Customers screw an M40 x 1.5 gland for the power cable into our motor's terminal box, and some do so several times in the motor's life. We don't want that wear in the box's aluminium. Please design the insert that takes the gland.

The box wall is about 8.4 mm thick at this place. It has an M45 x 1.5 thread right through and a flat spot face of 51 mm outside. Measure from that face. The insert is fitted once, with thread sealant, and must stay put when a gland is removed. The gland seals against the insert's outer face. No more than 2 mm may stand out inside the box. The joint has to meet IP65 in water jets and oil mist. 800 a year.

Brass stands repeated tightening better than cast aluminium and cuts cleanly on the lathe. With nickel plating it also resists water and oil. The ring is turned from tube, since most of a solid bar would become chips.

The M45 outside leaves only 2.5 mm of wall over the M40 bore. An undercut of 1.1 mm beneath the collar lets the thread run out, so the collar seats flat; there the wall is still 1.4 mm.

The collar is 50 mm across and 2.5 mm thick. It fits the 51 mm spot face and gives the gland a flat ring 5 mm wide, less its chamfers, to seal on. The stub is 9 mm long: it uses the whole wall and stands out by about 0.6 mm inside. Collar and stub together give the gland 11.5 mm of length. Sealant in the outer thread locks and seals the ring.

CAD program (OpenSCAD, mm):

```openscad
// Entry ring. Takes an M40 x 1.5 gland (EN 60423) for the power cable.

$fn = 96;

EDGE = 0.5;
LEAD_IN = 1;
UNDERCUT_W = 2.65;  // where the outer thread runs out
UNDERCUT_DEEP = 1.1;
RING_D = 50;
RING_COLLAR = 2.5;
RING_THREAD_D = 45;
RING_THREAD_L = 9;
RING_BORE = 40;

// The outside of an entry's threaded stub, from its end to the undercut beneath the collar.
function entry_stub(d, length) =
    let (r = d / 2, neck = d / 2 - UNDERCUT_DEEP)
    [[r - LEAD_IN, -length], [r, LEAD_IN - length], [r, -UNDERCUT_W], [neck, -UNDERCUT_W], [neck, 0]];

bore = RING_BORE / 2;
collar = RING_D / 2;

rotate_extrude()
    polygon(concat(
        [
            [collar, 0],
            [collar, RING_COLLAR - EDGE],
            [collar - EDGE, RING_COLLAR],
            [bore + LEAD_IN, RING_COLLAR],
            [bore, RING_COLLAR - LEAD_IN],
            [bore, -RING_THREAD_L]
        ],
        entry_stub(RING_THREAD_D, RING_THREAD_L)
    ));
```
